- Keeps a toothed belt from running off its pulley; one sits at each end of the teeth.
- Pulley: teeth 59.74 mm across and 22 mm long, grooves down to 52.74 mm. Beyond the teeth is a 50 mm seat, with a thin rim that is rolled outward to 51.5 mm to hold this part.
- Belt: 20 mm wide, its back at about 65 mm diameter. It runs at up to 11 m/s, rubs lightly on this part where it enters, and may arrive a little to one side.
- Damp, dusty air.
- 6,000 a year.

The belt should be led back gently, so the flange is a dished ring. It lies flat on the ends of the teeth up to about 55 mm, then bends outward to a slope of 14°. The edge stands about 1.1 mm further out than the flat, so a belt that arrives off centre slides down the slope and doesn't catch.

At 66 mm across it just covers the belt's back. The 50.1 mm bore centres on the pulley's seat with 0.1 mm of play. The flat starts inside the grooves' bottom, so it rests on solid metal, and the rolled rim has a firm edge to press on.

Sheet of 1.5 mm is stiff enough for light rubbing. Soft DC01 takes the dish without cracking. At this number a press tool pays: it blanks, dishes and pierces in sequence, so bore and edge stay concentric. The ring is then deburred, to spare the belt, and phosphated against rust.

The model, in build123d:

```python
"""Pulley flange. A dished ring that keeps the belt on; z = 0 lies on the ends of the teeth."""

import math
from build123d import *

GUIDE_D, GUIDE_SEAT_D, GUIDE_PLAY, GUIDE_THICKNESS, GUIDE_FLAT_D, GUIDE_FLARE = 66, 50, 0.1, 1.5, 57, 14


def outline(corners, plane=Plane.XY):
    """A polygon through (x, y) or (x, y, corner radius)."""
    with BuildSketch(plane) as sketch:
        with BuildLine():
            FilletPolyline(*[corner[:2] for corner in corners], radius=[corner[2] if corner[2:] else 0 for corner in corners], close=True)
        make_face()
    return sketch.sketch


def half_section(corners):
    """The (radius, z) section of a round piece."""
    return outline(corners, Plane.XZ)


GUIDE_RISE = (GUIDE_D - GUIDE_FLAT_D) / 2 * math.tan(math.radians(GUIDE_FLARE))

bore, flat, rim = (GUIDE_SEAT_D + GUIDE_PLAY) / 2, GUIDE_FLAT_D / 2, GUIDE_D / 2
with BuildPart() as flange:
    revolve(half_section([(bore, 0), (flat, 0, 4 * GUIDE_THICKNESS), (rim, GUIDE_RISE), (rim, GUIDE_RISE + GUIDE_THICKNESS),
                          (flat, GUIDE_THICKNESS, 3 * GUIDE_THICKNESS), (bore, GUIDE_THICKNESS)]), Axis.Z)

result = flange.part
```
